The innermost stage of a forklift's mast needs a bottom member between its two rails. It carries the free-lift cylinder and is itself hung on two chains. Positions are from the centre line and forward from the rails' rear faces.

- Rails: channels 160 mm deep, open toward each other, with 18 mm flanges whose tips lie 255 mm from the centre line.
- Cylinder: stands on the member at 60 mm forward, pushes down with 56 kN, and has an M24 stud 24 mm long.
- Chains: anchor bolts M20 with 28 mm of thread, at ±215 mm and 220 mm forward, each pulling up with 17 kN.
- The next stage's cross ties pass 260 mm forward.
- On top: a wire encoder at −120 mm, 60 mm forward (M6, 96 mm apart fore and aft); a switch at 158 mm, 50 mm forward; and one at each of ±178 mm, 220 mm forward (M6, 40 mm apart fore and aft).

Sixty a year, welded into the stage.

Everything here pushes or pulls straight up and down on one level, so a flat plate is enough: 510 × 250 × 30 mm, S355, plasma cut.

Its width fills the space between the rails, and it is welded to the tips of all four flanges. It reaches 90 mm further forward to take the chains, and stops 10 mm short of the passing ties.

The cylinder's push sets the thickness. As a simple beam the plate carries 56 kN × 510/4 = 7.1 kN m. Across its 250 mm, less the stud's hole, that makes about 210 MPa, against a yield of 345 at this thickness.

Thirty millimetres also gives the M20 anchors and the M24 stud their whole thread in the plate, so no nuts are needed below. The encoder and three switches screw into blind M6 threads, 14 mm deep and open at the top, where a fitter can reach them.

CAD program (build123d, mm):

```python
"""Inner foot.

x runs from the centre line, y toward the rear, z up from the plate's underside. The rails' rear faces lie at y = 730, so a place 60 mm forward is y = 670.
"""

from functools import cache
from math import acos, sin, tan
from build123d import *

RAIL_D = 160
RAIL_W = 60
RAIL_Y = 650
RAIL_FRONT, RAIL_BACK = RAIL_Y - RAIL_D / 2, RAIL_Y + RAIL_D / 2
MAST_X, OUTER_COLUMN = 495, (50, 150, 6, 9)  # a hollow section backs each outer rail: its width, depth, wall and corner
RAIL_PITCH = RAIL_W + 5
RAIL_X = {stage: MAST_X - OUTER_COLUMN[0] - k * RAIL_PITCH for k, stage in enumerate(("outer", "middle", "inner", "carriage"))}  # the back of each channel, and the carriage's cheeks
CAP_T = 30
MIDDLE_COLUMN = (RAIL_W, 100, 10, 15)  # hollow sections on the middle rails' front flanges
MIDDLE_TIE_Y = (420, RAIL_FRONT - MIDDLE_COLUMN[1])
RAM_Y = 670
CHAIN_R = 60
SHEAVE_X = 215
SHEAVE_Y = 450
RAM_SHEAVE_X = 95
ENCODER_PITCH = 96
INNER_ENCODER = (-120, 670)
SWITCH_HOLES, SWITCHES = ((0, -20), (0, 20)), {"Slack chain switch": (110, 37), "Reference switch": (60, 25)}  # height and reach
CARRIAGE_SWITCH = (158, 680)
SLACK_SWITCHES = {"mast": (SHEAVE_X - SWITCHES["Slack chain switch"][1], SHEAVE_Y + CHAIN_R), "ram": (RAM_SHEAVE_X - SWITCHES["Slack chain switch"][1], RAM_Y - CHAIN_R)}  # one beside each chain
CUT, BASE = Mode.SUBTRACT, (Align.CENTER, Align.CENTER, Align.MIN)


def outline(*corners):
    """A face through corners (x, y) or (x, y, radius)."""
    points, runs = [Vector(*c[:2]) for c in corners], []
    for k, corner in enumerate(corners):
        here = points[k]
        back, on = (points[k - 1] - here).normalized(), (points[(k + 1) % len(points)] - here).normalized()
        if len(corner) > 2 and corner[2]:
            r, half = corner[2], acos(back.dot(on)) / 2
            runs.append((here + back * (r / tan(half)), here + (back + on).normalized() * (r / sin(half) - r), here + on * (r / tan(half))))
        else:
            runs.append((here,))
    edges = []
    for run, following in zip(runs, runs[1:] + runs[:1]):
        if len(run) > 1:
            edges.append(Edge.make_three_point_arc(*run))
        if (run[-1] - following[0]).length > 1e-6:
            edges.append(Edge.make_line(run[-1], following[0]))
    face = Face(Wire(edges))
    return face if face.normal_at().Z > 0 else -face


def both(*corners):
    """The right half's corners, followed by their mirror images."""
    return [*corners, *((-c[0], *c[1:]) for c in reversed(corners))]


def oblong(x0, x1, y0, y1, r=0):
    return outline((x0, y0, r), (x1, y0, r), (x1, y1, r), (x0, y1, r))


def rounds(d, z0, z1, points=((0, 0),), on=Plane.XY, mode=Mode.ADD):
    with Locations(*(on.location * Pos(x, y, z0) for x, y in points)):
        Cylinder(d / 2, z1 - z0, align=BASE, mode=mode)


def holes(d, z0, z1, points=((0, 0),), on=Plane.XY):
    rounds(d, z0, z1, points, on, CUT)


def shifted(points, by):
    return [(x + by[0], y + by[1]) for x, y in points]


@cache
def make_inner_foot():
    x = RAIL_X["inner"] - RAIL_W
    with BuildPart() as p:
        extrude(oblong(-x, x, MIDDLE_TIE_Y[1] + 10, RAIL_BACK), CAP_T)
        holes(20, 0, CAP_T, both((SHEAVE_X, SHEAVE_Y + CHAIN_R)))
        holes(24, 0, CAP_T, [(0, RAM_Y)])
        holes(6, CAP_T - 14, CAP_T, both((ENCODER_PITCH / 2, 0)), Plane(Pos(*INNER_ENCODER) * Rot(0, 0, 90)))
        holes(6, CAP_T - 14, CAP_T, [h for at in (CARRIAGE_SWITCH, *both(SLACK_SWITCHES["mast"])) for h in shifted(SWITCH_HOLES, at)])
    return p.part


result = make_inner_foot()
```
